Carries the right drive wheel (right as seen from ahead of the vehicle) of a 320 kg indoor vehicle and lets it follow the floor. Datum: the wheel's axle, at the gearbox's mounting face; x to the rear, z up, y inboard.

- Gearbox: 80 mm body inboard of y = 0; outboard of it a 60 mm pilot, 8 mm long, and four M6 threads on a 70 mm circle at 45°.
- Wheel: 200 mm across, inner face at y = -18.
- Pivot: 16 mm pin at x = -200, z = -40, in two flanged bushes (20 mm outside, 12 long, flange 1 mm), between cheeks at y = -9.2 and 23.2.
- Spring: 32 mm across, round a vertical rod at x = 120, y = 7, which is 12 mm thick where it passes this part; its lower end sits at z = -38. It presses with 410 N, and 620 N with the wheel fully up.
- Chassis plate: underside at z = 60; the wheel must rise by 10 mm.
- 150 a year.

Pivot, gearbox and spring lie in one upright plane, so the arm is a flat profile, milled from 35 mm plate and faced on both sides to 30 mm; rolled plate varies by more than the play in the pivot's gap. 6061-T6 is light, which matters in a piece that must follow the floor.

A ring of 96 mm surrounds the gearbox, which sits in an 81 mm pocket open to the inside. An 8 mm web is left for the pilot and the four screws. The ring's top is at z = 48, so the wheel can rise 12 mm before it meets the chassis plate. With the bushes' flanges, the arm fills the pivot's gap to 0.4 mm.

Behind the ring the profile drops to a lip 12 mm thick with a 20 mm hole for the rod. At the lip's root, 620 N at 17 mm on 30 x 12 mm gives about 15 MPa. A 30 mm radius leads into it, and ends just short of the spring's seat.

The model, in FreeCAD:

```python
"""Swing arm right. The gearbox lies in a pocket on the inner face.
The origin is on the axle in the arm's middle plane, 7 inboard of the brief's datum, and y points inboard; side = -1 mirrors the arm to this hand."""

import math
import FreeCAD as App
import Part
from FreeCAD import Vector

PRESS = 0.04
CLEAR = {2.5: 2.9, 3: 3.4, 4: 4.5, 5: 5.5, 6: 6.6, 8: 9, 10: 11}
WHEEL_D = 200
SWING_THICK = 30
SWING_RING = 96
SWING_WEB = 8
PIVOT_X = -200
PIVOT_Z = 60
PIVOT_BOSS = 44
BUSH = (20, 12, 26)
GUIDE_HOLE = 20
SPRING_X = 120
SPRING_SEAT = 62
SWING_TAIL = 50
GEARBOX_D = 80
GEARBOX_PILOT = 60
GEARBOX_CIRCLE = 70
MIDDLE = ((0, 0),)


def polar(r, angle):
    return r * math.cos(math.radians(angle)), r * math.sin(math.radians(angle))


def circle_of(d, count, start=0.0):
    return [polar(d / 2, start + 360 * k / count) for k in range(count)]


def bore(d, y0, y1, at=MIDDLE):
    """Cutters along y, one at each (x, z)."""
    return [Part.makeCylinder(d / 2, y1 - y0, Vector(x, y0, z), Vector(0, 1, 0)) for x, z in at]


def upright_edges(shape):
    return [e for e in shape.Edges if e.BoundBox.ZLength > 1]


def swing_body():
    """The arm without its holes, drawn flat in XY and then stood up in XZ."""
    seat, low, pivot, r = SPRING_SEAT - WHEEL_D / 2, SWING_TAIL - WHEEL_D / 2, Vector(PIVOT_X, PIVOT_Z - WHEEL_D / 2, 0), PIVOT_BOSS / 2
    chin, brow = Vector(-20, low, 0), Vector(-12, 40, 0)

    def tangent(to, side):
        reach = to - pivot
        turn = App.Rotation(Vector(0, 0, 1), side * math.degrees(math.acos(r / reach.Length)))
        return pivot + turn.multVec(reach * (r / reach.Length))

    start, end = tangent(chin, -1), tangent(brow, 1)
    # a corner's second figure is its radius
    rounded = [
        (Vector(SPRING_X + 20, low, 0), 5),
        (Vector(SPRING_X + 20, seat, 0), 5),
        (Vector(SPRING_X - 30, seat, 0), 30),
    ]
    line = Part.makePolygon([start, chin] + [p for p, _ in rounded] + [Vector(24, 30, 0), brow, end])
    boss = Part.Arc(end, pivot + Vector(-r, 0, 0), start).toShape()
    face = Part.Face(Part.Wire(line.Edges + [boss]))
    face.translate(Vector(0, 0, -SWING_THICK / 2))
    body = face.extrude(Vector(0, 0, SWING_THICK))
    for radius in (5, 30):
        corners = [p for p, size in rounded if size == radius]
        edges = [e for e in upright_edges(body)
                 if any(math.hypot(e.CenterOfMass.x - p.x, e.CenterOfMass.y - p.y) < 0.01 for p in corners)]
        body = body.makeFillet(radius, edges)

    ring = Part.makeCylinder(SWING_RING / 2, SWING_THICK, Vector(0, 0, -SWING_THICK / 2))
    body = body.fuse(ring).removeSplitter()
    inside = [e for e in upright_edges(body)
              if abs(math.hypot(e.CenterOfMass.x, e.CenterOfMass.y) - SWING_RING / 2) < 0.01 and e.CenterOfMass.y > 0]
    body = body.makeFillet(15, inside)
    return body.rotated(Vector(0, 0, 0), Vector(1, 0, 0), 90)


def gearbox_holes():
    return circle_of(GEARBOX_CIRCLE, 4, 45)


side = -1

arm = swing_body()
cutters = bore(GEARBOX_D + 1, -SWING_THICK, SWING_THICK / 2 - SWING_WEB)
cutters += bore(GEARBOX_PILOT, -SWING_THICK, SWING_THICK)
cutters += bore(CLEAR[6], -SWING_THICK, SWING_THICK, gearbox_holes())
cutters += bore(BUSH[0] - PRESS, -SWING_THICK, SWING_THICK, [(PIVOT_X, PIVOT_Z - WHEEL_D / 2)])
cutters.append(Part.makeCylinder(GUIDE_HOLE / 2, WHEEL_D / 2, Vector(SPRING_X, 0, -WHEEL_D / 2)))
for cutter in cutters:
    arm = arm.cut(cutter)
arm = arm.removeSplitter()
if side < 0:
    arm = arm.mirror(Vector(0, 0, 0), Vector(0, 1, 0))

result = arm
Part.show(result)
```
